Each jaw of a sack gripper is turned by two levers, and this part is one of them. Measure from the jaw's hinge axis. A 40 mm square steel beam is centred on the axis and carries the jaw. A roller, 24 mm across and 10 mm long, travels straight up and down 190 mm inboard of the axis, from 99 mm below it to 101 above, and pushes with 420 N. That stroke must turn the jaw by about 55 degrees. The housing's roof lies 131 mm above the axis. At 32 mm inboard it bends and slopes down and outward, 30 degrees from upright, to 36 mm above the axis. Roof and slope are slotted, 60 mm wide, from 50 mm inboard outward. The gripper works in cement dust. With two per machine, 400 are needed a year.

A roller on a straight path and a lever on an arc can meet in a slot. I put the slot's line 93 mm from the axis, leaning 42 degrees when the jaw is nearly open. The roller then turns the jaw by 55 degrees and moves only from 166 to 194 mm along the line. The slot lets its centre run from 164 to 196, and is 24.3 mm wide.

The plate is 8 mm S355, laser-cut, since outline and slot come in one pass. Around the slot it is 48 mm wide, which leaves 12 mm walls. From there it bows over into a 60 mm leg, which rises through the housing's slot.

Wide open the roller presses the slot with 0.7 kN at 193 mm. That turns the jaw with 135 N m. The plate is stressed most at the top of the bow, where it narrows to 44 mm and the force has a lever of 207 mm: 145 N m, or 57 MPa, and about 100 at the bow's tight inner edge. S355 yields at 355. The foot has a 40.4 mm notch, open below, so it drops over the beam and is welded there.

CAD program (CadQuery, mm):

```python
"""Jaw arm, lying flat: the jaw's hinge axis is z, x points inboard and y up, with the jaw nearly open."""

from math import cos, radians, sin
import cadquery as cq

BRACE_W, BRACE_H = 40, 40
LEVER_T, LEVER_W, LEVER_HEEL, BOW_R = 8, 48, 30, 74
# a slot's lean, its distance from the jaw's shaft, and its ends along it
TRACK_SLOPE, TRACK_OFF, TRACK_START, TRACK_END, TRACK_PLAY = 42, 93, 164, 196, 0.3
WHEEL_D = 24

half, foot, slope = LEVER_W / 2, -BRACE_H / 2, radians(TRACK_SLOPE)


def track(along, across=0.0):
    """A point (x, y) of the lever, measured along and across its slot's line."""
    off = TRACK_OFF + across
    return (along * cos(slope) + off * sin(slope), off * cos(slope) - along * sin(slope))


under, over = (
    (x, (TRACK_OFF + across - x * sin(slope)) / cos(slope))
    for x, across in ((LEVER_HEEL, -half), (-LEVER_HEEL, half))
)
notch = (BRACE_W + 0.4) / 2

result = (
    cq.Workplane("XY")
    .polyline(
        [
            track(TRACK_END, half),
            over,
            (-LEVER_HEEL, foot),
            (-notch, foot),
            (-notch, -foot),
            (notch, -foot),
            (notch, foot),
            (LEVER_HEEL, foot),
            under,
            track(TRACK_END, -half),
        ]
    )
    .threePointArc(track(TRACK_END + half), track(TRACK_END, half))
    .close()
    .extrude(LEVER_T)
    # the bow's inner corner, then its outer one
    .edges("|Z").edges(">>Y[-2]").fillet(BOW_R - 2 * LEVER_HEEL)
    .edges("|Z").edges(">Y").fillet(BOW_R)
)

slot = (
    cq.Workplane("XY")
    .pushPoints([track((TRACK_START + TRACK_END) / 2)])
    .slot2D(TRACK_END - TRACK_START + WHEEL_D + TRACK_PLAY, WHEEL_D + TRACK_PLAY, -TRACK_SLOPE)
    .extrude(LEVER_T)
)

result = result.cut(slot)
```
